Every inkjet head of a desktop printer needs a rear plate by which it is located and held on its dock. Zero is midway between the dock's two pins, on the dock's face.

- The pins are 5 mm in diameter, at x = ±24 mm, and locate the head over their first 1 mm.
- Four 10 mm magnets in the dock's face, at (±12, -21) and (±23, 11), must hold a 1 kg head against 11 N from spring contacts.
- The contacts sit on a board tongue 33 mm wide, which begins at height 18.5 and must pass through to the head's circuit board.
- That board stands on four M3 standoffs at (±15, -34) and (±15, 8).
- The head's shell takes M3 screws at (±24, -33) and (±24, 26). Two 4 W lamps take M3 screws at (±20, -56.2) and (±20, -45.2) and shed their heat here.
- Side guides are 61 mm apart. The dock's face ends at -63, and its cover begins at 33.5.
- 100 a year.

Magnets need steel, and so a 3 mm steel plate does the holding, the locating and the cooling. It is 60 x 95.5 mm and lies flat against the dock, which takes away the lamps' heat.

One pin enters a 5.05 mm hole. The other enters a slot of the same height, 6 mm long, so the pins' spacing may stray without jamming the head. Hole and slot are milled in one holding; the outline is laser-cut.

A notch 37 mm wide, open at the top, lets the contacts' tongue through with 2 mm on each side. It leaves two ears for the upper shell screws.

All screws are countersunk from the dock side, so nothing keeps the faces apart. For the same reason the plate is blackened: powder paint would add a gap and weaken the magnets. The standoffs are pressed in.

The model, in CadQuery:

```python
"""Head back. Steel, for the magnets; it also takes the lamps' heat to the dock. The dock's spring contacts reach the head's board through its notch.
The solid's origin is the middle of its lower edge on the dock's face, 63 mm below the brief's zero; Z is up, and -Y points away from the dock."""

import cadquery as cq

BOTH = (-1, 1)
CLEARANCE = {3: 3.4}
CLINCH = {3: (4.2, 6.3, 1.5)}  # shank, body, height
LEAD_IN = 0.4
CONTACT_Z = 227.5
TONGUE_W = 33
TONGUE_END = -4
HEAD_W = 60
HEAD_Z = (142, 237.5)
HEAD_BACK_T = 3
PINS = [(205, s * 24) for s in BOTH]
PIN_D = 5
HEAD_NOTCH_W, HEAD_NOTCH_Z = TONGUE_W + 4, CONTACT_Z + TONGUE_END - 2.5
HEAD_HOLES = [(x, y) for x in (-15, 15) for y in (-29, 13)]
HEAD_BOARD_Z = 200
LAMP_X = 20
LAMP_Z = (142.5, 166)
COUNTERSINK_D = 6.8


def about(width, middle=0):
    return middle - width / 2, middle + width / 2


def mid(limits):
    return sum(limits) / 2


def block(width, up):
    """A plate between limits, with its corners rounded."""
    return (
        cq.Workplane("XZ", origin=(0, 0, -HEAD_Z[0]))
        .center(0, mid(up))
        .rect(width, up[1] - up[0])
        .extrude(HEAD_BACK_T)
        .edges("|Y")
        .fillet(1)
    )


# Points on the dock's face are (z, x)
SHELL_SCREWS = [(z, s * 24) for s in BOTH for z in (172, 231)]
LAMP_SCREWS = [(z, s * LAMP_X) for s in BOTH for z in about(11, mid(LAMP_Z))]
HEAD_STANDOFFS = [(HEAD_BOARD_Z + y, x) for x, y in HEAD_HOLES]
PIN_HOLE, PIN_SLOT = PIN_D + 0.05, 6  # one hole and one slot, so that the pins' spacing may stray

plate = block(HEAD_W, HEAD_Z).cut(block(HEAD_NOTCH_W, (HEAD_NOTCH_Z, HEAD_Z[1] + 2)))

result = (
    plate.copyWorkplane(cq.Workplane("ZX", origin=(0, 0, -HEAD_Z[0])))
    .pushPoints([PINS[1]])
    .slot2D(PIN_SLOT, PIN_HOLE, 90)
    .cutThruAll()
    .pushPoints(SHELL_SCREWS + LAMP_SCREWS)
    .cskHole(CLEARANCE[3], COUNTERSINK_D, 90)
    .pushPoints([PINS[0]])
    .cskHole(PIN_HOLE, PIN_HOLE + 2 * LEAD_IN, 90)
    .pushPoints(HEAD_STANDOFFS)
    .hole(CLINCH[3][0])
)
```
